- The long middle of a tie rod that keeps a clamp pad upright.
- Datum: the lower pin's axis. That pin runs in a cross tube, 32 mm outside, at a right angle to the rod.
- Upper pin: 810 mm from the datum, in a clevis whose end lies 42 mm below it. The clevis carries an M20 stud that points down the rod.
- The length must be adjustable by a few millimetres and then locked with a standard M20 nut, 18 mm high.
- Force: up to 23 kN, push or pull.
- Room: between two plates 100 mm apart.
- 120 a year.

A straight rod with a thread at one end is made most simply from thick tube: 32 mm outside, 16 bore, S355, sawn to length. At the thread, its weakest section, the force gives 23,000 / 490 mm² = 47 MPa. Over 810 mm the tube would buckle only at about 150 kN, so push and pull are both safe.

The lower end is milled to a saddle of 32.2 mm, which sits round the cross tube and gives the weld a close fit. The saddle's thin horns are cut off 8 mm from the datum.

The upper end is tapped M20, 50 mm deep, which leaves 6 mm of wall round the thread. It stops at 739 mm. The clevis ends at 768, so 29 mm remain: 18 for the lock nut and 11 for setting the length.

The part in CadQuery (millimetres):

```python
"""Tie tube."""

import math
import cadquery as cq

TIE_D = 32
TIE_BORE = 16
TIE_LENGTH = 739


def tapped(d, pitch, thread):
    """A thread of that length, in a hole three pitches deeper."""
    depth = thread + 3 * pitch
    core = d - pitch
    tip = depth + core / 2 / math.tan(math.radians(59))
    return (
        cq.Workplane("XZ")
        .polyline([
            (0, 0),
            (d / 2, 0),
            (d / 2, -thread),
            (core / 2, -thread),
            (core / 2, -depth),
            (0, -tip),
        ])
        .close()
        .revolve(360, (0, 0), (0, 1))
    )


piece = (
    cq.Workplane("XY", origin=(0, 0, TIE_D / 4))
    .circle(TIE_D / 2)
    .circle(TIE_BORE / 2)
    .extrude(TIE_LENGTH - TIE_D / 4)
)
saddle = cq.Workplane("YZ").circle((TIE_D + 0.2) / 2).extrude(TIE_D, both=True)
piece = piece.cut(saddle)  # sits on the cross tube
piece = piece.cut(tapped(20, 2.5, 50).translate((0, 0, TIE_LENGTH)))

result = piece
```
